This part holds the tensioning idler of a lift chain. It stands upright on a steel floor plate, whose top is the datum, and is welded there. A slot 40.4 mm long and 10.4 mm wide through the 5 mm floor plate, under the idler's centre line, can locate it.

- The idler's axis must be adjustable straight up and down, from 123 to 180 mm above the datum, and then clamp firmly. Its axle takes an M16 bolt. On the chain side it seats through a spacer of 33 mm diameter, on the other side under a block 36 mm square.
- The chain runs 14 mm in front of the mounting face. It pulls the idler mostly downwards with up to 3.2 kN.
- A lug 40 mm wide, for the adjusting screw, is welded to the back between 81 and 91 mm.

Damp hall, chain oil about. Yearly need: 60.

A laser-cut plate of 10 mm S235 does this without machining. The adjustment is one vertical slot, 17.5 mm wide for the M16 bolt, with its end centres at 123 and 180 mm.

The chain pulls 19 mm from the middle of the plate, so it bends the plate with 3.2 kN x 19 mm = 61 N m. The worst place is beside the slot with the idler at the top. There 47.5 mm of width is left, which gives 61,000 / 792 mm³ = 77 MPa, a third of the yield.

The outline tapers from 110 mm at the foot to 60 mm at the top, 200 mm up. The wide foot gives weld length where the plate is held, and at the lug's height there are still about 88 mm for its 40. A 40 mm tab drops 4 mm into the floor plate's slot and sets the position for welding. The faces under spacer and block stay free of paint, so the clamp does not settle.

The part in CadQuery (millimetres):

```python
"""Tensioner plate, drawn with y up. The floor plate's top is at y = 5, the idler's centre line at x = 930."""

import cadquery as cq

PLATE_T = 5
TAB_L = 40
TAB_H = 4
PLATE_10 = 10
CLEAR = {4: 4.5, 5: 5.5, 6: 6.6, 8: 9, 10: 11, 12: 13.5, 16: 17.5}
TENSIONER_AT = (930, 133)
PEDESTAL_W = 60
PEDESTAL_FOOT = 110
TENSIONER_TOP = 205
TENSIONER_SLOT = (-5, 52)  # in the slack strand; it takes up 56 of chain, which is 2 % or more than a pair of links


def slot(d, a, b):
    """A slot with round ends about a and b."""
    return (
        cq.Workplane("XY", origin=(x, (a + b) / 2, 0))
        .slot2D(b - a + d, d, 90)
        .extrude(PLATE_10, both=True)
    )


def tab(x, long=TAB_L):
    return cq.Workplane("XY", origin=(x, PLATE_T - TAB_H / 2, 0)).box(long, TAB_H, PLATE_10)


x, z = TENSIONER_AT
head = [(x + PEDESTAL_W / 2, TENSIONER_TOP), (x - PEDESTAL_W / 2, TENSIONER_TOP)]
plate = (
    cq.Workplane("XY")
    .polyline([(x - PEDESTAL_FOOT / 2, PLATE_T), (x + PEDESTAL_FOOT / 2, PLATE_T), *head])
    .close()
    .extrude(PLATE_10 / 2, both=True)
    .edges("|Z")
    .edges(">Y")
    .fillet(PLATE_10)
    .union(tab(x))
    .cut(slot(CLEAR[16], *[z + end for end in TENSIONER_SLOT]))
)

result = plate
```
